A filter cartridge in a pool robot is a shallow ring, 236 wide and 168 high, closed on both faces by removable panels of pleated cloth. Design the frame of a panel. Datum: the ring's shoulder, with depth measured outward; heights from the cartridge's underside, in mm.

- Cloth: 226 × 158 × 7, bonded in.
- Dirty water pushes outward from inside with up to 3 kPa, and must not leak past the edge.
- Along ends and roof the ring has a tongue, 1.5 thick and 6.5 deep, its outer face 1.6 inside the ring's outline.
- The ring's floor is 3.2 thick. It has two slots at ±68 from the middle, 12.6 long, at depths 2.5 to 5.3. Inside the ring an intake flap, 1.6 thick, lies on it, and reaches to 0.2 from the shoulder.
- Above the roof, turn buttons at ±68 offer hooks 12.5 wide, facing inward at depth 5.7, from 0.5 to 4 above the roof, where the button closes over them.
- Depth available: 9.
- The owner takes panels off by hand to rinse them. 100,000 a year.

A blocked panel carries 0.003 N/mm² × 226 × 158 = 107 N outward. Two lugs below and two tabs above share it, about 27 N each. A tab is 8 mm wide and 2.4 mm thick, and the hook may press on its tip, 3.5 mm above its root: 27 × 3.5 / 7.7 mm³ = 12 MPa, low for ABS. The 1.6 mm skirt that it stands on is weaker: 27 × 4.3 = 116 N mm, spread over some 14 mm of the skirt's length, make 116 / 6 mm³ = 19 MPa, still under half of what ABS bears.

Along ends and roof the edge would seal without rubber. A groove about 2 mm wide takes the ring's tongue between an outer skirt and an inner rim. Pressure inside bends the tongue outward against the skirt, so it closes the gap instead of opening it.

Along the floor there is no tongue, and without a gasket this edge would leak. The frame only stands there, with a gap of about 0.1 mm, and it can rise by another 0.4 mm before its rim meets the roof's tongue. A lip behind the frame has no room, as the intake flap begins there. So the outside of the inner rim, and below the frame's underside, steps back by 0.6 mm over the first 2 mm of depth, which leaves at least 0.7 mm of rim. The step takes a gasket 1.5 mm wide, cut in one piece from 2 mm sheet of soft closed-cell EPDM foam and bonded on. It has 0.6 to 1.1 mm of room, so it is squeezed by a quarter or more. It runs round all four sides, or water between rim and tongue would get behind it at the lower corners. The tongue has to slide over it, so the ring's designer is asked to bevel the tongue's inner edge by 0.5 mm.

The rim, 1.4 mm thick, also holds the cloth's edge for bonding. Outside, a 1.8 mm face with 18 upright ribs leaves three quarters of the cloth open.

A diagonal cross of 5 mm bars would leave more of it open, but is too weak to support the pleats. If it took half of the 107 N, each bar would bear 27 N over 263 mm: 27 × 263 / 12 = 590 N mm on 2.7 mm³ would be 220 MPa, and ABS yields at about 40. So the ribs stand in every second outer fold of the cloth, 11.9 mm apart to keep step with its 38 pleats: 2 mm thick at the outer face, 1.2 mm at the tip, and 4 mm deep behind the face. Each carries 0.003 × 11.9 × 149² / 8 = 99 N mm on 8.1 mm³, which is 12 MPa.

In plain ABS the ribs would still bow outward by 4 mm at 3 kPa, and tilt the frame's lower edge by 5°. That lifts the gasket by 0.7 mm, and 1.1 + 0.7 mm is more than its 1.5 mm can fill. So the frame is moulded in ABS with 20% glass fibre, which is 2.5 times as stiff: the ribs bow by 1.6 mm, the gasket lifts by 0.3 mm, and it stays squeezed.

The lugs simply stand in the floor slots. With the buttons turned, the owner tips the panel out at the top and lifts it off. The mould opens straight, without slides.

The part in FreeCAD (millimetres):

```python
"""Panel frame, of ABS with 20% glass fibre."""

import math
import FreeCAD as App
import Part
from FreeCAD import Vector

DRAFT = 0.6
CARTRIDGE_DEPTH = 48
CARTRIDGE_HALF = 118
CARTRIDGE_H = 168
PANEL_T = 9
CARTRIDGE_WALL = 3.2
PANEL_FACE = 1.8
PANEL_SKIRT = 1.6
PANEL_RIM = 1.4
PANEL_INSET, PANEL_ROOT = CARTRIDGE_WALL + 0.35, 0.6     # of the rim that holds the cloth; the radius at its root clears the tongue
PANEL_LUG_X, PANEL_LUG_T, PANEL_LUG_W, PANEL_TAB_W, PANEL_TAB_H = 20.2, 2.4, 12, 8, 3.5     # two lugs below, two tabs above
PANEL_WAIST = PANEL_LUG_X - CARTRIDGE_DEPTH / 2 + PANEL_T     # their outer face, over the panel's back
BUTTON_Y = 68
PLEATS = 38     # in the cloth's width; an outer crest lies in the middle
PANEL_RIB_T, PANEL_RIB_H = (2, 1.2), 4     # thickness at the outer face and at the tip; depth behind the face
GASKET_STEP, GASKET_DEPTH = 0.6, 2     # the rim steps back so far, over this depth, for a foam gasket


def rounded(corners, z):
    """A closed wire at height z through right-angled corners (x, y, radius)."""
    points, runs = [Vector(x, y, z) for x, y, _ in corners], []
    for k, p in enumerate(points):
        radius = corners[k][2]
        back = (points[k - 1] - p).normalize()
        on = (points[(k + 1) % len(points)] - p).normalize()
        mid = p + (back + on) * (radius * (1 - math.sqrt(0.5)))
        runs.append((p + back * radius, mid, p + on * radius))
    edges = []
    for k, (a, mid, b) in enumerate(runs):
        if corners[k][2] > 0:
            edges.append(Part.Arc(a, mid, b).toShape())
        edges.append(Part.LineSegment(b, runs[(k + 1) % len(runs)][0]).toShape())
    return Part.Wire(edges)


def oblong(half, y0, y1, radius, z):
    return rounded([(-half, y0, radius), (half, y0, radius), (half, y1, radius), (-half, y1, radius)], z)


def slab(x0, x1, y0, y1, z0, z1):
    return Part.makeBox(x1 - x0, y1 - y0, z1 - z0, Vector(x0, y0, z0))


def cartridge_outline(inset, foot, z, by=0.0):
    """The wire (x across, y up) within a cartridge's ends and roof, this far in, down to the height foot; then offset inward."""
    half, top, radius = CARTRIDGE_HALF - inset - by, CARTRIDGE_H - inset - by, max(5 - inset, 0.5) - by
    return rounded([(-half, foot + by, 0), (half, foot + by, 0), (half, top, radius), (-half, top, radius)], z)


def prism(inset, foot, z, depth, draft=0.0):
    """A cartridge outline at height z, drawn out by depth (downward, if negative); it narrows by the draft."""
    by = abs(depth) * math.tan(math.radians(draft))
    return Part.makeLoft([cartridge_outline(inset, foot, z), cartridge_outline(inset, foot, z + depth, by)], True, True)


def make_panel_frame():
    """Lies on z = 0 with its outer face up. Its lugs stand in the cartridge's floor, and the buttons hold its tabs; pulled at these, it tips out and lifts off."""
    floor, web, waist = CARTRIDGE_WALL + 0.03, PANEL_T - PANEL_FACE, PANEL_WAIST
    half, pitch = CARTRIDGE_HALF - PANEL_INSET - 6, 4 * (CARTRIDGE_HALF - PANEL_INSET - PANEL_RIM - 0.1) / PLEATS     # a rib to every two pleats
    (root, tip), foot, head = PANEL_RIB_T, floor + PANEL_RIM / 2, CARTRIDGE_H - PANEL_INSET - PANEL_RIM / 2     # the ribs end within the rim

    frame = prism(0, floor, waist, PANEL_T - waist, DRAFT).fuse(prism(0, floor, waist, -waist, DRAFT)).removeSplitter()
    groove = prism(PANEL_SKIRT, 0, 0, web, DRAFT).cut(prism(PANEL_INSET, -1, 0, web, -DRAFT))
    frame = frame.cut(groove).removeSplitter()
    cloth = prism(PANEL_INSET + PANEL_RIM, CARTRIDGE_WALL + PANEL_RIM, 0, web, DRAFT)
    frame = frame.cut(cloth).removeSplitter()

    # the sharp inside edges at the web; the groove's open ends, at the foot, stay sharp
    corners = [e for e in frame.Edges if abs(e.CenterOfMass.z - web) < 0.01 and e.CenterOfMass.y > floor + 0.5]
    frame = frame.makeFillet(PANEL_ROOT, corners)

    # step for the gasket
    step = prism(PANEL_INSET - 1, 0, 0, GASKET_DEPTH).cut(
        prism(PANEL_INSET + GASKET_STEP, floor + GASKET_STEP, GASKET_DEPTH, -GASKET_DEPTH, DRAFT))
    frame = frame.cut(step)

    window = Part.Face(oblong(half, floor + 6, CARTRIDGE_H - PANEL_INSET - 6, 2, web))
    frame = frame.cut(window.extrude(Vector(0, 0, PANEL_FACE))).removeSplitter()

    profile = Part.makePolygon([
        Vector(-root / 2, foot, PANEL_T),
        Vector(root / 2, foot, PANEL_T),
        Vector(tip / 2, foot, web - PANEL_RIB_H),
        Vector(-tip / 2, foot, web - PANEL_RIB_H),
        Vector(-root / 2, foot, PANEL_T),
    ])
    rib = Part.Face(profile).extrude(Vector(0, head - foot, 0))
    added = [rib.translated(Vector((k + 0.25) * pitch, 0, 0)) for k in range(-9, 9)]      # in every second outer fold of the cloth
    for x in (-BUTTON_Y, BUTTON_Y):
        added.append(slab(x - PANEL_LUG_W / 2, x + PANEL_LUG_W / 2, 0.3, floor + 1, waist - PANEL_LUG_T, waist))
        added.append(slab(x - PANEL_TAB_W / 2, x + PANEL_TAB_W / 2, CARTRIDGE_H - 1, CARTRIDGE_H + PANEL_TAB_H, waist - PANEL_LUG_T, waist))
    return frame.multiFuse(added).removeSplitter()


result = make_panel_frame()
Part.show(result)
```
